What it does: presses a cylindrical ball nut against a shoulder in a slide's carriage, so that the nut cannot shift when the motor reverses or stalls (1.02 kN).

- Datum: the nut's end face, x = 0, on the screw's axis; free space is toward -x.
- Nut: 28 mm in diameter, its edge chamfered 0.3 mm, with a 21 mm wiper in its end that must not be touched. The 16 mm screw passes through. Its -x end already carries a bearing 22 mm in diameter, and the part must go on over it.
- Carriage: M3 threads, 6 deep, on a 24 mm square about the axis. Their face lies 0.3 mm behind the nut's end.
- Pocket round it: 32 wide, closed 15.4 above the axis with 3.5 mm corner radii. Nothing may stand out beyond x = -8.7.
- Tightened from the -x side with a long key.
- 1,000 a year.

The four M3 threads set the clamp: at 1 N m each screw pulls about 1 / (0.22 × 0.003) = 1.5 kN, 6 kN in all, or six times the stall. Because the nut stands 0.3 mm proud, the flange bears on the nut and not on the carriage.

I make it 30 mm square and 5 mm thick. With 3 mm screw heads it ends at x = -8, inside the pocket. The corners have a 3 mm radius, centred on the screw holes. The 22.5 mm opening passes over the bearing with 0.25 mm all round, clears the wiper and leaves a ring 2.45 mm wide on the nut, inside its chamfer, where 6 kN over 192 mm² is 31 MPa.

The screws pull outside that ring and bend the plate, so I choose 7075-T6 for its strength. It is milled from flat bar, and the face on the nut is cut in the same clamping as the holes and outline, so it presses squarely.

The part in build123d (millimetres):

```python
"""Nut flange. Four M3 at 1 N m press the nut on to its shoulder with 6 kN, six times what the motor can push."""

from math import dist
from build123d import *

M2_5 = 2.5
M3 = 3
M4 = 4
metric = {M2_5: (0.45, 2.9), M3: (0.5, 3.4), M4: (0.7, 4.5)}
nut_opening = 22.5
flange_w = 30
flange_t = 5
flange_holes = 24


def rounded(corners):
    """A face through corners (u, v) or (u, v, radius)."""
    with BuildSketch(mode=Mode.PRIVATE) as face:
        Polygon(*[c[:2] for c in corners], align=None)
        for r in sorted({c[2] for c in corners if len(c) == 3}):
            spots = [c[:2] for c in corners if c[2:] == (r,)]
            fillet([v for v in face.vertices() if any(dist((v.X, v.Y), spot) < 1e-6 for spot in spots)], r)
    return face.sketch


def square(side, u=0, v=0):
    return [(u + a * side / 2, v + b * side / 2) for a, b in ((-1, -1), (1, -1), (1, 1), (-1, 1))]


def across(x):
    """The plane across the slide at x; its axes are y and z."""
    return Plane.YZ.offset(x)


def flange_outline():
    return rounded([(*corner, (flange_w - flange_holes) / 2) for corner in square(flange_w)])


with BuildPart() as flange:
    with BuildSketch(across(0)):
        add(flange_outline())
        Circle(nut_opening / 2, mode=Mode.SUBTRACT)
        with Locations(*square(flange_holes)):
            Circle(metric[M3][1] / 2, mode=Mode.SUBTRACT)
    extrude(amount=-flange_t)

result = flange.part
```
